A therapist steers a wheeled walker by two handles at its front; the maker needs 400 a year. Each handle is welded to the end of a short stub of 25 mm round steel tube with 2 mm wall. The stub points forward and 33° upward, 313 mm from the machine's centreline. The hand should grip a bar that runs across the machine, toward the centreline. The console's front edge lies 111 mm ahead of the stub's end and 36 mm below the plane of the handle, and gripping fingers need 30 mm of air. A foam sleeve of 33 mm outside diameter covers the handle. At worst, 300 N pulls on the free end, square to that plane.

The same 25 × 2 tube as the stub gives a plain butt weld, so the handle is one length of S235 with a single mandrel bend.

It runs 100 mm straight on, turns 90° inward on a 50 mm radius, twice the tube's diameter, and ends in a 130 mm straight, enough for a hand. That puts the cross bar 150 mm ahead of the stub's end. From its axis to the console's edge is then 53 mm, which leaves 36 mm of air outside the foam.

The free end is 180 mm to the side of the weld. With 300 N there, the root sees 45 N m of bending and 54 N m of torsion. Together these give about 85 MPa, against a yield of 235. The tube stops 133 mm short of the machine's centreline. The open end takes a push-in plug.

The model, in FreeCAD:

```python
"""Push handle."""

import FreeCAD as App
import Part
from FreeCAD import Vector

SIDE_Y = 313  # middle of each side frame
ROUND_D, ROUND_WALL = 25, 2  # handles and grips
HANDLE_R = 50
HANDLE_L = 208
HANDLE_END = 131
STUB_L = 58
HANDLE_PATH = [HANDLE_L - STUB_L - HANDLE_R, (90, HANDLE_R), SIDE_Y - HANDLE_END - HANDLE_R - 2]


def bent_rod(r):
    """Solid round rod along the handle path: straight along x, a bend to the left, straight along y."""
    first, (angle, radius), last = HANDLE_PATH
    start = Part.makeCylinder(r, first, Vector(0, 0, 0), Vector(1, 0, 0))
    disc = Part.Face(Part.Wire(Part.makeCircle(r, Vector(first, 0, 0), Vector(1, 0, 0))))
    bend = disc.revolve(Vector(first, radius, 0), Vector(0, 0, 1), angle)
    end = Part.makeCylinder(r, last, Vector(first + radius, radius, 0), Vector(0, 1, 0))
    return start.multiFuse([bend, end]).removeSplitter()


result = bent_rod(ROUND_D / 2).cut(bent_rod(ROUND_D / 2 - ROUND_WALL))
Part.show(result)
```
